- Fixed axle for the front chain wheel of a crawler track, held in a fork.
- Axial positions from the chain's middle, outward positive, mm.
- Wheel: bore 7, hub 8.5 long, centred at 0, turning on the pin.
- Fork: inner cheek −11 to −4.4, bored 7 through; outer cheek 4.4 to 11, with the bore ending in a step at 6.4.
- From the outside, an M4 x 12 countersunk screw sits flush in the outer cheek on the same axis.
- The hull wall is at −12.5, so nothing may stand out on that side.
- Peak load across the wheel: 720 N.
- Sea water. The fitter must be able to take it out. 40 a year.

The screw comes from outside and the hull blocks the inside, so the pin slides in from the hull's side and is drawn against the step in the outer cheek. It is 17.4 mm long and ends flush with the fork. No head or clip is needed.

A plain pin would have nothing to hold it by. It could turn with the screw, which is set with thread lock, and then the fitter couldn't take it out. So its hull end has a screwdriver slot 1.2 mm wide and 1.5 mm deep, for a 1 x 5.5 mm blade, to be reached with the fork off the hull.

Its diameter is 6.96 mm, a running fit in the wheel. The blind M4 thread gives the screw 7.4 mm of grip, but it hollows the middle of the pin. Taken as a beam resting 5.4 mm either side of centre, the pin carries 1.2 N m there. That is about 40 MPa in the ring that is left.

The short seat in the outer cheek takes half the load on 1.7 mm of length, about 30 MPa, which is the tightest spot.

It is turned from 316, tapped, faced to length, slotted and passivated.

CAD program (FreeCAD, mm):

```python
"""Idler pin."""

import FreeCAD as App
import Part
from FreeCAD import Vector

PITCH = {2: 0.4, 2.5: 0.45, 3: 0.5, 4: 0.7, 5: 0.8, 6: 1, 8: 1, 12: 1.5, 34: 1}
PLAY = 0.04  # running and sliding fits, taken off the shaft
LEAD_IN = 0.3
TRACK_HALF = 11
FORK_GAP = 8.8
IDLER_PIN_D = 7
IDLER_SLOT = (1.2, 1.5)  # width and depth: a screwdriver holds the pin while its screw is turned


def tap_depths(d, grip):
    """How deep a blind hole is tapped and drilled for a screw that goes grip deep."""
    return round(grip + 1.6 * PITCH[d], 1), round(grip + 3.3 * PITCH[d], 1)


def tapped(d, grip):
    """A tapped hole down from z = 0, with a drill's point."""
    tap_depth, drill_depth = tap_depths(d, grip)
    drill_d = d - PITCH[d]
    point = 0.3 * drill_d
    thread = Part.makeCylinder(d / 2, tap_depth, Vector(0, 0, -tap_depth))
    drill = Part.makeCylinder(drill_d / 2, drill_depth, Vector(0, 0, -drill_depth))
    tip = Part.makeCone(0, drill_d / 2, point, Vector(0, 0, -drill_depth - point))
    return thread.multiFuse([drill, tip]).removeSplitter()


IDLER_PIN_TIP = FORK_GAP / 2 + 2
IDLER_THREAD = (4, 7.4)

pin = Part.makeCylinder((IDLER_PIN_D - PLAY) / 2, TRACK_HALF + IDLER_PIN_TIP, Vector(0, 0, -TRACK_HALF))
pin = pin.makeChamfer(LEAD_IN, [e for e in pin.Edges if isinstance(e.Curve, Part.Circle)])
pin = pin.cut(tapped(*IDLER_THREAD).translated(Vector(0, 0, IDLER_PIN_TIP)))

width, depth = IDLER_SLOT
slot = Part.makeBox(IDLER_PIN_D, width, 2 * depth, Vector(-IDLER_PIN_D / 2, -width / 2, -TRACK_HALF - depth))
pin = pin.cut(slot)

result = pin
Part.show(result)
```
